Under the fixture tables of a welding cell, a floor piece closes the bay next to the front beam and catches spatter and dropped parts. It lies between two steel cross tubes, 100 mm high and rounded to 10 mm at their corners, whose facing sides are 1,465 mm apart, and its top is level with theirs. Measured back from the front beam's rear face, the next floor piece begins at 261 mm. Nobody can stand there, but someone who cleans may kneel on it: 500 N at mid-span. 80 are needed a year.

The piece must span 1,465 mm under a knee without its own beam below. A flat 2 mm sheet, 254 mm wide, would see over 1,000 MPa at 500 N. Folding both long edges down by 30 mm makes a shallow channel: 183 Nm at mid-span then gives about 171 MPa at the rims, even if the ends only rest, and S235 bears that.

It is laser cut and folded on the brake, then welded to the cross tubes by the ends of its rims and coated with the frame. The sheet between the rims isn't welded there: the tubes' rounded corners leave at least 5 mm to its end. The width of 254 mm leaves a few millimetres to each neighbour, so welding distortion doesn't jam it sideways. Lengthwise 1,465 mm would fill the whole space between the tubes and leave no play, so the piece is 1,463 mm long; the welds bridge 1 mm at each end. The sheet has no hole: nothing has to pass through it or be fixed in it, and through a 40 mm hole in the middle dropped parts and hot spatter would fall to the shop floor, which this piece should prevent.

The part in build123d (millimetres):

```python
"""Front plank, drawn upside down: its top lies on z = 0, centred on the origin, and its rims point to +z."""

from build123d import *

HALF = 1615  # half the frame's length
BEAM = 100
END_TIE_X = HALF - BEAM / 2
PLANK_W = 254
PLANK_RIM = 30
PLANK_GAP = 1  # to the cross tube at each end, bridged by the welds
SHEET = 2
UP = (0, 0, 1)
FRONT = (0, -1, 0)
BACK = (0, 1, 0)
LEFT = (-1, 0, 0)
RIGHT = (1, 0, 0)


def slab(x0, x1, y0, y1, z0, z1, radius=0, along=Axis.Z, mode=Mode.ADD):
    """A block between its faces, with the edges along one axis rounded."""
    block = Solid.make_box(x1 - x0, y1 - y0, z1 - z0, Plane((x0, y0, z0)))
    add(block.fillet(radius, block.edges().filter_by(along)) if radius else block, mode=mode)


def folded(line, t, width, on=Plane.XY):
    """A bent strip: the sheet lies to the left of the line and is extruded both ways. The inside radius is one thickness."""
    points = [Vector(*p) for p in line]
    runs = [(b - a).normalized() for a, b in zip(points, points[1:])]
    lefts = [Vector(-r.Y, r.X) for r in runs]
    mitres = [lefts[0], *((a + b) / (1 + a.dot(b)) for a, b in zip(lefts, lefts[1:])), lefts[-1]]
    others = [p + m * t for p, m in zip(points, mitres)]
    with BuildSketch(on.offset(-width / 2), mode=Mode.PRIVATE) as section:
        Polygon(*[(p.X, p.Y) for p in points + others[::-1]], align=None)
        for k in range(1, len(points) - 1):
            inside, outside = (others[k], points[k]) if runs[k - 1].cross(runs[k]).Z > 0 else (points[k], others[k])
            for corner, radius in ((inside, t), (outside, 2 * t)):
                fillet(section.vertices().sort_by_distance(corner)[0], radius)
    extrude(section.sketch.faces(), width, dir=on.z_dir)


def tray(length, width, depth, t, sides="NSEW"):
    """A sheet on z = 0, centred, with flanges folded up on the sides named; its corners are notched to the bends."""
    x0, x1 = -length / 2 + 2 * t * ("W" in sides), length / 2 - 2 * t * ("E" in sides)
    y0, y1 = -width / 2 + 2 * t * ("S" in sides), width / 2 - 2 * t * ("N" in sides)
    slab(x0, x1, y0, y1, 0, t)
    for side in sides:
        out = Vector({"N": BACK, "S": FRONT, "E": RIGHT, "W": LEFT}[side])
        reach, run, middle = (width / 2, x1 - x0, ((x0 + x1) / 2, 0, 0)) if side in "NS" else (length / 2, y1 - y0, (0, (y0 + y1) / 2, 0))
        folded([(reach - 4 * t, 0), (reach, 0), (reach, depth)], t, run, Plane(middle, x_dir=out, z_dir=out.cross(Vector(UP))))


def make_floor_plank():
    with BuildPart() as plank:
        tray(END_TIE_X - BEAM - 2 * PLANK_GAP, PLANK_W, PLANK_RIM, SHEET, "NS")
    return plank.part


result = make_floor_plank()
```
